The robot's torso skin is a front and a rear shell of 3 mm formed ABS. They meet along the flanks with a 0.6 mm gap, in a plane that leans back 4°. On the right flank we need something behind the seam that keeps the two flush and closes the gap to light.

The front shell stays on the robot; the rear one comes off for service with a screwdriver. It has 5.5 mm holes for M4 screws, 9 mm behind the seam's plane, at 580 and 825 mm above the floor. The seam starts on the skirt at 364 mm, and the skirt's own lip backs it up to 372 mm. The shoulder's opening starts at 897 mm. The flank is gently curved, and its inner surface comes with the shells' data; formed walls vary by a tenth or two. Inside, 40 mm is free.

Someone leaning on the side may press with 54 N. Build rate: 150 a year.

One shell stays and the other comes off, so the lip is glued to the front shell and screwed to the rear one. It is a curved strip, 2.5 mm thick, following the inner surfaces from 375 to 890 mm height and reaching 16 mm to either side of the seam. A strip that only covered the rear shell's two screws, from 560 to 845 mm, would leave 188 mm of the seam below it and 52 mm above it open to light, with nothing to keep the edges flush. Now less than 10 mm stays bare at either end, as clearance to the skirt's lip and the shoulder. The long lower end needs a screw of its own, so there is a third boss at 400 mm. The rear shell's designer is asked for a third 5.5 mm hole there, 9 mm behind the seam's plane like the others.

The rear side has no offset, because its screws draw it tight against the shell. The glued side is offset 0.5 mm. With 0.18 mm on the rear side and 0.1 mm on the glued one, the screws would close the 0.18 mm, and the glued side would stand 0.08 mm into the front shell: there would be no room for glue or for the scatter of the formed walls, and the seam would get a step. With each wall up to 0.2 mm out, 0.5 mm leaves 0.1 to 0.9 mm for a gap-filling adhesive. Behind the gap itself the strip lies about 1 mm deeper, where it joins its two sides.

Three bosses, 11 mm across, hold heat-set M4 inserts. The lip is screwed into the rear shell first and glued as the shells are closed, so the holes agree by themselves. The bond is 16 mm wide, and its middle lies 17 mm from the screws. If 54 N presses at one screw and only 40 mm of the bond's length carries it, its edge sees 54 / (40 × 16) + 6 × 54 × 17 / (40 × 16²), about 0.6 MPa. A structural acrylic adhesive holds several MPa on both plastics.

Sintered nylon gives the double curve without a mould. At 515 mm long, the lip is made in one piece, upright in a machine that builds 600 mm high.

CAD program (build123d, mm):

```python
"""Right flank lip."""

import math
from functools import cache
from itertools import accumulate
from build123d import *

WALL = 3
GAP, GLUE = 0.6, 0.5  # a seam between shells, and a bond line that takes up the scatter of both formed walls
BASE_R = 229
BODY_ROWS = [(214, 228, -228, 228, 0, 0), (242, 223, -223, 223, 0, 0), (262, 208, -208, 208, 0, 0), (281, 193, -193, 193, 0, 0),
             (307, 180, -180, 180, 0, 0), (370, 166, -166, 166, 0, 0), (440, 155, -151, 154, 0.04, 0), (520, 149, -141, 147, 0.17, 0.05),
             (620, 152, -138, 145, 0.32, 0.1), (720, 157, -136, 144, 0.5, 0.12), (810, 165, -129, 143, 0.7, 0.16), (880, 175, -114, 141, 0.8, 0.25),
             (940, 184, -91, 138, 0.78, 0.4), (1000, 186, -60, 135, 0.58, 0.58), (1034, 171, -42, 131, 0.34, 0.66), (1055, 142, -24, 123, 0.18, 0.58),
             (1066, 101, 0, 107, 0.05, 0.4), (1070, 45, 26, 78, 0, 0.1)]
SEAM_Z, PART_LEAN, FLANK_DRAFT = 364, 4, 3  # the shells part in a plane that leans back from the skirt's seam
LIP_T = 2.5
LIP_LAP = 16
LIP_SCREW_BACK = 9
FLANK_LIP = (130, 375, 890)
LIP_SCREW_ZS = (400, 580, 825, 985)
SHOULDER_Z = 922
UP = (0, 0, 1)
LEFT = (1, 0, 0)
LOW, HIGH = (Align.CENTER, Align.CENTER, Align.MIN), (Align.CENTER, Align.CENTER, Align.MAX)
SIDES = (1, -1)


def sin(angle):
    return math.sin(math.radians(angle))


def cos(angle):
    return math.cos(math.radians(angle))


def at(x=0, y=0, z=0, way=UP):
    """A place whose z points along way; its x is the product's x where it can be."""
    way = Vector(way).normalized()
    across = Vector(0, way.X, 0) if abs(way.X) > 0.999 else Vector(1, 0, 0) - way * way.X
    return Location(Plane((x, y, z), across, way))


def both(*points):
    """Points, and their mirror images across the robot's middle."""
    return [(side * x, *rest) for x, *rest in points for side in SIDES]


def lifted(places, rise):
    return [place * Pos(0, 0, rise) for place in places]


def boss(places, d, height):
    with Locations(*places):
        Cylinder(d / 2, height, align=LOW)


def bore(places, d, depth):
    with Locations(*places):
        Cylinder(d / 2, depth, align=HIGH, mode=Mode.SUBTRACT)


def rounded(points, radii):
    """A polygon with a radius at each corner, or one for all."""
    with BuildSketch() as outline:
        Polygon(*points, align=None)
        for point, r in zip(points, radii if isinstance(radii, (list, tuple)) else [radii] * len(points)):
            if r:
                fillet(outline.vertices().sort_by_distance((*point, 0))[0], r)
    face = outline.sketch.face()
    return face if face.normal_at().Z > 0 else -face


def rectangle(x0, x1, y0, y1, r):
    return rounded([(x0, y0), (x1, y0), (x1, y1), (x0, y1)], r)


def prism(face, plane, start, end):
    """A face drawn on a plane, extruded along the plane's normal."""
    return Solid.extrude(plane.offset(start) * face, plane.z_dir * (end - start))


def meeting(solid, point, way):
    """Where a line from outside toward point, against way, meets a skin: a place that looks out of it."""
    way = Vector(way).normalized()
    spot, normal = max(solid.find_intersection_points(Axis(point, way)), key=lambda hit: hit[0].dot(way))
    return at(*spot, normal if normal.dot(way) > 0 else -normal)


def smooth(rows, count):
    """Rows at even steps on splines through the given ones."""
    knots = [0, *accumulate(math.hypot(b[0] - a[0], max(abs(v - u) for u, v in zip(a[1:4], b[1:4]))) for a, b in zip(rows, rows[1:]))]
    columns = [Edge.make_spline([(t, v, 0) for t, v in zip(knots, column)], parameters=knots).geom_adaptor() for column in zip(*rows)]
    return [[column.Value(knots[-1] * k / (count - 1)).Y() for column in columns] for k in range(count)]


def oval(turn, square):
    """A point of a unit outline between a circle (0) and a rounded square (1)."""
    c, s = cos(turn), sin(turn)
    size = 1 - square + square * (abs(c) ** 5 + abs(s) ** 5) ** 0.2
    return c / size, s / size


def lofted(rings, depth, closed=True):
    """The solid through rings of points, or the one that lies depth under its skin. Open rings are shut by a chord."""
    wires = []
    for k, ring in enumerate(rings):
        below, above, count = rings[max(k - 1, 0)], rings[min(k + 1, len(rings) - 1)], len(ring)
        beside = [ring[-1], *ring, ring[0]] if closed else [ring[0], *ring, ring[-1]]
        moves = [(above[i] - below[i]).cross(beside[i + 2] - beside[i]).normalized() * depth for i in range(count)]
        if k in (0, len(rings) - 1):  # the ends stay flat
            normal = (ring[count // 3] - ring[0]).cross(ring[2 * count // 3] - ring[0]).normalized()
            rise = sum(move.dot(normal) for move in moves) / count
            rise = math.copysign(depth, rise) if abs(rise) > 0.8 * abs(depth) else rise
            moves = [move + normal * (rise - move.dot(normal)) for move in moves]
        points = [point + move for point, move in zip(ring, moves)]
        curve = Edge.make_spline(points, periodic=closed, parameters=list(range(count + closed)))
        wires.append(Wire([curve] if closed else [curve, Edge.make_line(points[-1], points[0])]))
    return Solid.make_loft(wires)


PULL = (0, -cos(PART_LEAN), sin(PART_LEAN))
PARTING = Plane(at(0, 0, SEAM_Z, PULL))


@cache
def torso(side, depth=0):
    """The front (-1) or the rear (1) half of the torso, depth under its skin; it runs on past the parting."""
    rings, lean = [], sin(PART_LEAN) / cos(PART_LEAN)
    for z, half, front, back, *square in smooth(BODY_ROWS, 46)[2:]:
        mid, square = (z - SEAM_Z) * lean, max(square[side > 0], 0)
        reach = abs((back if side > 0 else front) - mid)
        draft = sin(FLANK_DRAFT) * min(max(z - SEAM_Z, 0) / 150, 1)
        fall = 2 * lean * min(max(z - SHOULDER_Z, 0) / 100, 1) * (side > 0)  # the shoulders fall toward the back
        flat = [(c * (half - draft * reach * s * (1 - s) ** 2), reach * s) for c, s in (oval(9 * k, square) for k in range(21))]
        past = max(flat[1][1], 10)
        flat = [(half + draft * past, -past), *flat, (-half - draft * past, -past)]
        rings.append([Vector(side * x, mid + side * y, z - fall * y) for x, y in flat])
    return lofted(rings, depth, closed=False)


def paired(place):
    """A place, and its mirror image across the robot's middle."""
    return [at(*point, way) for point, way in zip(both(tuple(place.position)), both(tuple(Plane(place).z_dir)))]


@cache
def lip_screw_places():
    """On the rear shell's flanks, left and right at each height."""
    return [one for z in LIP_SCREW_ZS for one in paired(meeting(torso(1), PARTING.from_local_coords((0, z - SEAM_Z, -LIP_SCREW_BACK)), LEFT))]


@cache
def seam_lip(inner, low, high):
    """Screwed in the rear shell's left edge, and glued to the front shell as the two are closed, so that their holes agree."""
    region = rectangle(inner, BASE_R, low - SEAM_Z, high - SEAM_Z, 0)
    screws = lifted([place for place in lip_screw_places()[::2] if low < place.position.Z < high], -WALL)
    with BuildPart() as lip:
        for side, play, start, end in ((-1, GLUE, GAP / 2, LIP_LAP), (-1, LIP_T / 2, -3, 3), (1, 0, -LIP_LAP, -GAP / 2)):  # the screws draw the rear side onto its shell
            add((prism(region, PARTING, start, end) & torso(side, WALL + play)).cut(torso(side, WALL + play + LIP_T)))
        boss(lifted(screws, -10), 11, 9)
        bore(lifted(screws, 1), 5, 9)  # for heat-set inserts M4
    return lip.part


shape = seam_lip(*FLANK_LIP)

with BuildPart() as part:
    add(shape)
    mirror(about=Plane.YZ, mode=Mode.REPLACE)

result = part.part
```
